In a three-way gas valve, PTFE seats enclose the ball and also pack its stem. They need steady pressure from the front, which must be adjustable as the PTFE creeps. Design the part that presses them; 300 a year.

Heights are measured forward from the ball's centre.

- The seats' front face is at 4.5 mm, 9 mm outside and 5 mm inside.
- The valve body has a 9 mm bore up to 6 mm, then an M10 x 1 thread up to its front end.
- The ball's stem is 4.96 mm in diameter and runs through the middle, on to 27 mm. It turns half a revolution by hand and must be kept upright.
- Body and stem are of 316 stainless steel.
- The lever's underside sweeps past at 14.3 mm. The lever can be taken off for adjustment, but the stem stays in.
- Pressure is right when the lever turns with about 0.3 N m.
- Gas: air, argon or oxygen, up to 0.7 bar gauge.

The stem stands in the way of any ordinary screwdriver or key, so the bolt is hollow and has a slot, 1.5 wide and 1.5 deep, cut across its front. A forked driver passes over the stem and engages on both sides.

It is turned from 316 bar. The nose is 8.6 mm across and enters the 9 mm bore with 0.2 a side, bearing on nearly the full face of the seat. It is 3.5 mm long, so the bolt's thread starts at 8 mm while the body's runs down to 6. Those 2 mm are the reserve for tightening as the PTFE creeps.

The thread is 5.5 mm long and the bolt ends at 13.5, which leaves the lever 0.8 mm. Both ends of the thread are chamfered.

The bore is reamed to 5 mm and guides the stem with 0.02 a side over 9 mm. Side loads from the lever are thus borne by metal and not by the soft seats alone. But stem, bolt and body are all of 316, which galls when it rubs dry on itself. Bore and thread are therefore coated with PFPE grease before assembly; it is safe with oxygen, and ordinary grease is not.

CAD program (FreeCAD, mm):

```python
"""Packing bolt."""

import FreeCAD as App
import Part
from FreeCAD import Vector

THREAD_CHAMFER = 0.7
SEAT_H = 4.5
BALL_STEM_BORE = 5
BOLT_THREAD = 10
BOLT_THREAD_Z = 8
BOLT_TOP = 13.5
BOLT_NOSE_D = 8.6
BOLT_SLOT = 1.5

thread = Part.makeCylinder(BOLT_THREAD / 2, BOLT_TOP - BOLT_THREAD_Z, Vector(0, 0, BOLT_THREAD_Z))
rims = [e for e in thread.Edges if isinstance(e.Curve, Part.Circle)]
thread = thread.makeChamfer(THREAD_CHAMFER, rims)

nose = Part.makeCylinder(BOLT_NOSE_D / 2, BOLT_THREAD_Z - SEAT_H, Vector(0, 0, SEAT_H))
# bore and thread run in PFPE grease, which is safe with oxygen
bore = Part.makeCylinder(BALL_STEM_BORE / 2, BOLT_TOP - SEAT_H, Vector(0, 0, SEAT_H))
bolt = thread.fuse(nose).removeSplitter().cut(bore)

# for a forked driver
slot_length = BOLT_THREAD + 2
slot = Part.makeBox(
    slot_length, BOLT_SLOT, BOLT_SLOT,
    Vector(-slot_length / 2, -BOLT_SLOT / 2, BOLT_TOP - BOLT_SLOT),
)
bolt = bolt.cut(slot)

result = bolt
Part.show(result)
```
